The toolroom has no unscrewing moulds, yet the ABS front shell of a twist-open bath toy needs an inside thread, and this part provides it, together with the end stop of the twist and a place for the magnet that holds a baby figure on the toy's back. Ahead of the seam, the shell's seat runs from 8.5 to 18.9 mm and narrows from 43.4 to 43.1 mm in diameter; the mating spigot has a right-hand thread of 40.5 mm, 3 mm pitch and 0.8 mm depth, ends at 16 mm, and carries a stop tooth that reaches 18.7 mm ahead of the seam and 19.4 mm from the axis. The magnet, 8 x 5 x 2.5 mm, must lie close under the shell's back and never come loose, everything inside 17.5 mm radius must stay free, and the joint sees 1 N·m at the stop and a 90 N pull. Ahead of the seat, beyond a 0.6 mm step inwards, the shell has two ribs under its back, whose facing sides lie 13° to each side of the top and take the magnet's holder between them with 0.05 mm for cement. A third rib between them ends 25.6 mm ahead of the seam, just in front of the magnet, and a recess 5.1 mm wide in the shell's back, 21.2 mm from the axis, takes the magnet's top.

A full inner thread can't be drawn straight out, but short pieces of one can. The thread is therefore four lugs of 50° each. The mould's two halves meet at each lug's crest, so nothing unscrews. The lugs overlap the spigot's thread by 0.6 mm over about 70 mm of arc, and 90 N presses them with only 90 / 42 = 2 MPa.

ABS is chosen so that the ring cements into the shell. Its outside follows the seat's taper with 0.05 mm for cement.

Under the back, a block takes the spigot's tooth. At 1 N·m it sees about 54 N on 4.5 mm², or 12 MPa. The same block is the rear wall of a trough that runs forward for the magnet. The trough's floor is 1.1 mm thick at the rear and, with the draft, 0.9 mm at the front. Its top and front are open, so the magnet lies right under the shell, whose back and third rib close it in.

The part in build123d (millimetres):

```python
"""Thread ring."""

import math
from build123d import *

DRAFT = 0.7  # degrees, on bores, ribs and bosses
SLOPE = math.tan(math.radians(DRAFT))
CEMENT = 0.05  # bond line
HULL_R = 23.5
SPIGOT_END = -16
THREAD_R, THREAD_DEPTH, THREAD_PITCH, THREAD_CREST, THREAD_FLANK = 20.25, 0.8, 3, 0.8, 30
THREAD_X = -11.1  # the middle of the nut's turn, under the belly
THREAD_PLAY = 0.2
BACKLASH = 0.25
NUT_BACK, NUT_FRONT = -8.5, -18.9
NUT_SEAT_R = 21.7
LUG_ARC, LUG_ANGLES = 50, (135, 225, 315, 405)
STOP_ARC = 17
STOP_X = SPIGOT_END - 0.3
SWEPT_R = 17.5  # all that turns with the front shell stays outside this radius
MAGNET_L, MAGNET_W, MAGNET_H, MAGNET_PLAY = 8, 5, 2.5, 0.05
POCKET_WALL, TROUGH_ARC, TROUGH_R = 1.2, 13, 20.8
MAGNET_X, MAGNET_Z = STOP_X - POCKET_WALL - MAGNET_PLAY - MAGNET_L / 2, 19.9


def across(x):
    """The plane across the axis at x; its own x and y are Y and Z."""
    return Plane.YZ.offset(x)


def turned(*points):
    """A solid of revolution about X through points (x, radius)."""
    with BuildPart() as solid:
        with BuildSketch():
            Polygon(*points, align=None)
        revolve(axis=Axis.X)
    return solid.part


def thread(root_r, crest_r, crest_w, x, start, arc):
    """A right-hand ridge about X that begins at x, start degrees from +Y, and runs through arc degrees."""
    sunk = root_r + math.copysign(0.2, root_r - crest_r)
    root_w = crest_w + 2 * abs(sunk - crest_r) * math.tan(math.radians(THREAD_FLANK))
    with BuildPart() as ridge:
        with BuildLine() as path:
            Helix(THREAD_PITCH, THREAD_PITCH * arc / 360, crest_r)
        with BuildSketch(Plane.XZ):
            Polygon((sunk, -root_w / 2), (crest_r, -crest_w / 2), (crest_r, crest_w / 2), (sunk, root_w / 2), align=None)
        sweep(path=path.line, is_frenet=True)
    return across(x) * Rot(0, 0, start) * ridge.part


def lug_x(angle):
    """Where the nut's thread lies along X at that angle."""
    return THREAD_X + THREAD_PITCH * (angle - 270) / 360


def sector(angle, *points):
    """One lug's share of a ring through points (x, radius)."""
    with BuildPart() as solid:
        with BuildSketch(Plane.XY.rotated((angle - LUG_ARC / 2, 0, 0))):
            Polygon(*points, align=None)
        revolve(axis=Axis.X, revolution_arc=LUG_ARC)
    return solid.part


def nut_seat(x):
    """The radius of the thread ring's seat."""
    return NUT_SEAT_R + (x - NUT_BACK) * SLOPE


def wedge(x0, x1, arc, inner, outer, taper=0):
    """A piece of a ring under the back, arc degrees to each side."""
    with BuildPart() as solid:
        with BuildSketch(across(x0)):
            reach = HULL_R * math.tan(math.radians(arc))
            Polygon((0, 0), (reach, HULL_R), (-reach, HULL_R), align=None)
            Circle(outer, mode=Mode.INTERSECT)
            Circle(inner, mode=Mode.SUBTRACT)
        extrude(amount=x1 - x0, taper=taper)
    return solid.part


bore, crest = THREAD_R + THREAD_PLAY, THREAD_R - THREAD_DEPTH + THREAD_PLAY
crest_w = THREAD_PITCH - THREAD_CREST - BACKLASH - 2 * (THREAD_R - crest) * math.tan(math.radians(THREAD_FLANK))
front, back = (nut_seat(x) - CEMENT for x in (NUT_FRONT, NUT_BACK))
with BuildPart() as ring:
    add(turned((NUT_FRONT, bore - 0.05), (NUT_FRONT, front - 0.15), (NUT_FRONT + 0.3, front), (NUT_BACK, back), (NUT_BACK, bore + 0.05)))
    for angle in LUG_ANGLES:  # one turn of thread in four lugs, each drawn from both ends
        add(sector(angle, (NUT_FRONT, crest), (NUT_FRONT, bore + 0.13), (lug_x(angle), bore + 0.05), (lug_x(angle), crest)), mode=Mode.SUBTRACT)
        add(thread(bore, crest, crest_w, lug_x(angle - LUG_ARC / 2), angle - LUG_ARC / 2, LUG_ARC))
    add(wedge(NUT_FRONT, STOP_X, STOP_ARC, SWEPT_R, bore + 0.3))  # the stop block, which is the pocket's rear wall too
    add(wedge(NUT_FRONT, MAGNET_X - MAGNET_L / 2, TROUGH_ARC, SWEPT_R, TROUGH_R, DRAFT))  # the magnet's trough, cemented to the shell all along
    with BuildSketch(across(STOP_X - POCKET_WALL)):
        with Locations((0, MAGNET_Z - MAGNET_H / 2 - MAGNET_PLAY)):
            Rectangle(MAGNET_W + 2 * MAGNET_PLAY, 2 * MAGNET_H, align=(Align.CENTER, Align.MIN))
    extrude(amount=-MAGNET_L - 1, taper=-DRAFT, mode=Mode.SUBTRACT)

result = ring.part
```
